The operator reads and sets a heat press on this panel, which closes the front of a hood, sloped 15° back. The panel lies on the hood's side folds, which measure 112 mm over their outsides, and ends below the hood's top sheet, which begins 177.6 mm up the slope. Positions are (right, up) in millimetres from the middle of its lower edge. The hood has M3 threads at (±49.5, 20.5) and (±49.5, 168.5). A circuit board hangs behind on M3 points at x −9 and 39, y 34 and 137. It has a display needing 33 × 14.5 at (15, 155), three keys 11 apart about (15, 139.5) that each need 10 mm, and 5 mm lamps at (−8, 158), (38, 158) and (38, 151). A 60 × 34 film, centred at (15, 148.5), is glued over these and must lie flat. A snap-in switch takes 12.9 wide × 19.2 high at (−35, 144). The panel needs an earth point. Yearly number: 300.

The hood's edges already stiffen the opening, so the panel can be a flat 1 mm DC01 blank, laser cut and powder coated, with no folds.

Three separate 10 mm key holes at 11 mm pitch would leave 1 mm webs, which bend and cut poorly. One 32 × 10 mm slot serves all three keys, and the film covers it.

Two of the board's fixing points lie under the film, where a screw head would make a lump. The four holes there are 4.2 mm, for standoffs clinched in flush from the front. A 4 mm hole at (−30, 60) takes a flush earth stud in the same way, in the free area below the controls. Its thread and a 10 mm spot round it on the back are masked from the powder coat, which would otherwise insulate the earth lug.

The corner screws have 4 mm holes for M3, which gives 0.5 mm of play each way to suit a folded and welded hood. The lamp holes are 5.5 mm.

The model, in CadQuery:

```python
"""Front panel."""

import cadquery as cq

SHEET = 1
NOSE_X = 56
PANEL_H = 177
PANEL_SCREWS = [(x, y) for y in (20.5, 168.5) for x in (-49.5, 49.5)]
ROCKER_AT = (-35, 144)
KEYPAD_X = 15
DISPLAY_AT, DIGIT_PITCH = (KEYPAD_X, 155), 10.7
KEYS = [(KEYPAD_X + 11 * i, 139.5) for i in (-1, 0, 1)]
KEY_SLOT = 10
LAMPS = [(KEYPAD_X - 23, 158), (KEYPAD_X + 23, 158), (KEYPAD_X + 23, 151)]
BOARD_SCREWS = [(KEYPAD_X + x, y) for y in (34, 137) for x in (-24, 24)]
CLINCH = 4.2  # hole for the board's M3 clinch standoffs
PANEL_STUD = (-30, 60)


def holes(d, points):
    return cq.Workplane("XY").pushPoints(points).circle(d / 2).extrude(SHEET)


panel = (
    cq.Workplane("XY")
    .box(2 * NOSE_X, PANEL_H, SHEET, centered=(True, False, False))
    .edges("|Z")
    .fillet(1)
)
display = cq.Workplane("XY").center(*DISPLAY_AT).rect(3 * DIGIT_PITCH + 1, 14.5).extrude(SHEET)
keys = (
    cq.Workplane("XY")
    .center(*KEYS[1])
    .slot2D(KEYS[-1][0] - KEYS[0][0] + KEY_SLOT, KEY_SLOT)
    .extrude(SHEET)
)
rocker = cq.Workplane("XY").center(*ROCKER_AT).rect(12.9, 19.2).extrude(SHEET)

result = (
    panel.cut(display)
    .cut(keys)
    .cut(holes(5.5, LAMPS))
    .cut(rocker)
    .cut(holes(4, [*PANEL_SCREWS, PANEL_STUD]))
    .cut(holes(CLINCH, BOARD_SCREWS))
)
```
